- Purpose: covers a paper name slip on a pipette's handle, so that the name can be read and survives wiping with 70% ethanol. The user opens it with a fingernail.
- Datum: the recess centre along the handle, and the handle's axis for heights.
- Recess: oval 41.3 x 12.3 mm, 0.8 mm below the handle's skin. The skin's crest rises from 22.4 mm at the tip end to 25.3 mm at the head end; across, it is close to an ellipse 25 to 30 mm wide, centred 1.5 mm up.
- Tip-end slot: 2.8 mm wide, from -18.95 to -16.9 mm; its outer edge can be caught from below at height 19.4.
- Head-end slot: 2.8 mm wide, from 17.3 to 19.35 mm; catching edge at height 23.25.
- Nail notch: 4.8 mm wide, reaching 0.7 mm under the tip end.
- Slip: ordinary paper, up to 0.2 mm thick.
- Quantity: 10,000 a year.

The slip must stay legible and the cover must flex a little at its catches, so it is moulded in clear polycarbonate.

The oval is 41 x 12 mm, which leaves 0.15 mm all round. Its outer face follows the handle's skin and stands 0.45 mm proud. The underside has a pocket 0.2 mm deep, 34 mm long and 10 mm wide for the paper, which leaves about 1 mm of window over it.

The two ends work differently. At the head end a toe reaches 0.6 mm outward with a flat top, so it goes in first and cannot lift. At the tip end a latch stands out 0.38 mm, and its holding face slopes 0.38 mm over 1 mm. A nail in the notch can therefore pull it free without a tool. Both catches are 2.5 mm wide in 2.8 mm slots.

CAD program (CadQuery, mm):

```python
"""Name window. Its toe hooks under the shell; its latch is sloped, so that a nail lifts it.

X runs along the handle toward the head, with the recess centre at X = 167; Z = 0 is the handle's axis."""

from math import hypot, radians, tan
import cadquery as cq

SEAM, KNEE, LEAN = 3, 246, 35  # the seam runs along the handle, then leans back with the head
ROWS = [  # x, half width, front and its fullness
    (128, 11.5, 22, 0), (136, 11.8, 22.2, 0), (144, 12.3, 22.4, 0),
    (152, 13, 22.5, 0), (160, 13.6, 22.8, 0), (168, 14.2, 23.4, 0),
    (176, 14.6, 24.3, 0), (184, 14.8, 25.1, 0), (192, 14.9, 25.5, 0),
    (200, 14.9, 25.3, 0), (208, 14.9, 24.7, 0), (216, 15.4, 24.7, 0),
    (224, 17.2, 25, -0.15), (232, 19.8, 24.2, -0.15), (240, 21.3, 20.2, 0.15),
    (248, 21.5, 14.2, 0.65), (256, 21.2, 7.9, 0.95), (264, 20.5, 2.1, 1),
    (272, 19.6, -3.5, 1), (280, 18.5, -9.1, 1), (288, 17.2, -14.7, 1)]
TAG_X, TAG_L, TAG_W, TAG_DEEP = 167, 41, 12, 0.8
TAG_ROOM = 0.22  # for a paper slip under the window


def level(x):
    """Z of the seam at x, along the head."""
    return SEAM - (x - KNEE) * tan(radians(LEAN))


def prism(origin, outline, half):
    """An outline in X and Z, drawn out along Y to both sides."""
    return cq.Workplane("XZ", origin=origin).polyline(outline).close().extrude(half, both=True)


def arch(x, half, base, top, full):
    """Half of the body's outline at x: an ellipse at fullness 0, nearly square at 1."""
    blend = [(1, 0), (0.993 - 0.015 * full, 0.21 + 0.39 * full), (0.86 + 0.11 * full, 0.63 + 0.34 * full), (0.33 + 0.22 * full, 1.016 - 0.015 * full)]
    p = [cq.Vector(x, half * a, base + (top - base) * b) for a, b in blend + [(-a, b) for a, b in blend[::-1]]]
    # the points where the spans of the cubic B-spline with poles p meet
    points = [
        p[0],
        (p[1] * 3 + p[2] * 7 + p[3] * 2) * (1 / 12),
        (p[2] + p[3] * 4 + p[4]) * (1 / 6),
        (p[3] + p[4] * 4 + p[5]) * (1 / 6),
        (p[4] * 2 + p[5] * 7 + p[6] * 3) * (1 / 12),
        p[7],
    ]
    tangents = [(p[1] - p[0]) * 3, (p[7] - p[6]) * 3]
    return cq.Edge.makeSpline(points, tangents=tangents, parameters=[0, 1, 2, 3, 4, 5], scale=False)


def body(inset):
    """The solid front half of the handle, inset from its skin."""
    sections = []
    for before, row, after in zip(ROWS[:1] + ROWS, ROWS, ROWS[1:] + ROWS[-1:]):
        wide, high = (inset * hypot(1, (after[i] - before[i]) / (after[0] - before[0])) for i in (1, 2))
        curve = arch(row[0], row[1] - wide, min(SEAM, level(row[0])) - 1.5, row[2] - high, row[3])
        sections.append(cq.Wire.assembleEdges([curve, cq.Edge.makeLine(curve.endPoint(), curve.startPoint())]))
    return cq.Workplane(obj=cq.Solid.makeLoft(sections))


def tag_oval(grow):
    return cq.Workplane("XY", origin=(TAG_X, 0, 12)).ellipse(TAG_L / 2 + grow, TAG_W / 2 + grow).extrude(20)


TAG_LATCH, TAG_TOE = (TAG_X - TAG_L / 2 + 1.6, 19.4), (TAG_X + TAG_L / 2 - 1.2, 23.25)  # the edges that the window catches under: x, z

slip = tag_oval(-1).intersect(
    cq.Workplane("XY", origin=(TAG_LATCH[0] + 2, -9, 0))
    .box(TAG_TOE[0] - TAG_LATCH[0] - 4, 18, 30, centered=False)
).intersect(body(TAG_DEEP - TAG_ROOM))

latch = prism(
    (TAG_LATCH[0], 0, TAG_LATCH[1]),
    [(0, 2.8), (0, 0.1), (-0.38, -0.9), (0.1, -1.6), (1, -1.6), (1, 2.8)],
    1.25,
)
toe = prism(
    (TAG_TOE[0], 0, TAG_TOE[1]),
    [(0, 1.6), (0, 0), (0.6, 0), (0.6, -0.7), (0.2, -1.1), (-1.1, -1.1), (-1.1, 1.6)],
    1.25,
)

result = (
    tag_oval(0)
    .intersect(body(-0.45))
    .cut(body(TAG_DEEP - 0.02))
    .cut(slip)
    .union(latch)
    .union(toe)
)
```
